The lift of a hand-operated dispenser ends when a stop, 8 mm wide, on its turning sleeve strikes a fixed ring from below, with up to 40 N and at any point round the circle. Design that ring: it screws onto a guard tube with a 20 x 1.5 thread, 9 mm long, and from the tube's top face as datum its stop face lies 7 mm down, reaching outwards from 11.4 mm off the axis inside a sleeve bore of 31.1 mm. A 15 mm glass tube ends 0.5 mm above the datum, where the ring must squeeze a 12 x 2 mm rubber ring to 1.5 mm and still let an 11.38 mm piston be drawn out; moving parts come down to 7 mm above the datum, a 24 mm tube spanner reaches in from above, steam is at 121 °C, and 20,000 a year are needed.

Because the sleeve turns, the stop may strike anywhere, so its target is a full round flange, 30.6 mm across and 3 mm thick. That leaves 0.25 mm all round in the sleeve. The flange reaches 3.3 mm beyond the flats of the 24 mm hexagon above it. With 40 N at its very edge, over the stop's 8 mm, it bends at 40 x 3.3 x 6 / (8 x 3²) = 11 MPa, which polypropylene bears. PP also stands the steam.

The thread is 7 mm deep and ends in a shoulder that seats on the guard. The height of the stop face is thus moulded in and does not depend on how hard the ring is tightened.

Above the shoulder, a 16.6 mm recess has its ceiling 2 mm over the guard's end: 0.5 mm of glass and 1.5 mm of squeezed rubber. The 12.6 mm hole clears the piston by 0.6 mm a side. The rubber ring is the narrower place: squeezed to 1.5 mm, its cord spreads to about 2.4 mm, which leaves a bore of 14 - 2.4 = 11.6 mm and only 0.1 mm a side. The piston still comes out, though it may brush the rubber. The ring is injection moulded on an unscrewing core.

The part in build123d (millimetres):

```python
"""Stop ring. Its stop face is at z = 0; it seats on the guard's top face, the datum, at z = 7. The O-ring in its ceiling presses the glass tube down."""

from build123d import *

DRAFT = 0.5
UP = (Align.CENTER, Align.CENTER, Align.MIN)
GUARD_THREAD = (20, 1.5)
GLASS_MOUTH = 12.6
GLASS_PROUD = 0.5
STOP_D, STOP_H, STOP_DEPTH, CUSHION_D, CUSHION_H = 30.6, 11, 7, 16.6, 1.5
SPANNER_AF = 24


def half_section(*points, rounds=None):
    """Half the section of a round piece, from (radius, height); rounds gives a radius for the corners of that number."""
    with BuildSketch(Plane.XZ) as section:
        Polygon(*points, align=None)
        for corner, radius in (rounds or {}).items():
            fillet(section.vertices().sort_by_distance(points[corner])[0], radius)
    return section.sketch


def hexagon(across, height, start=0, taper=0, blunt=False):
    with BuildPart() as prism:
        with BuildSketch(Plane.XY.offset(start)):
            RegularPolygon(across / 2, 6, major_radius=False)
            if blunt:
                Circle(0.54 * across, mode=Mode.INTERSECT)
        extrude(amount=height, taper=taper)
    return prism.part


thread, hole, recess, ceiling = GUARD_THREAD[0] / 2, GLASS_MOUTH / 2, CUSHION_D / 2, STOP_DEPTH + GLASS_PROUD + CUSHION_H
with BuildPart() as ring:
    Cone(STOP_D / 2, STOP_D / 2 - 0.05, 3, align=UP)
    add(hexagon(SPANNER_AF, STOP_H, taper=DRAFT))
    revolve(half_section((0, 0), (thread, 0), (thread, STOP_DEPTH), (recess, STOP_DEPTH), (recess, ceiling), (hole, ceiling), (hole, STOP_H), (0, STOP_H),
                         rounds={4: 0.4}), Axis.Z, mode=Mode.SUBTRACT)

result = ring.part
```
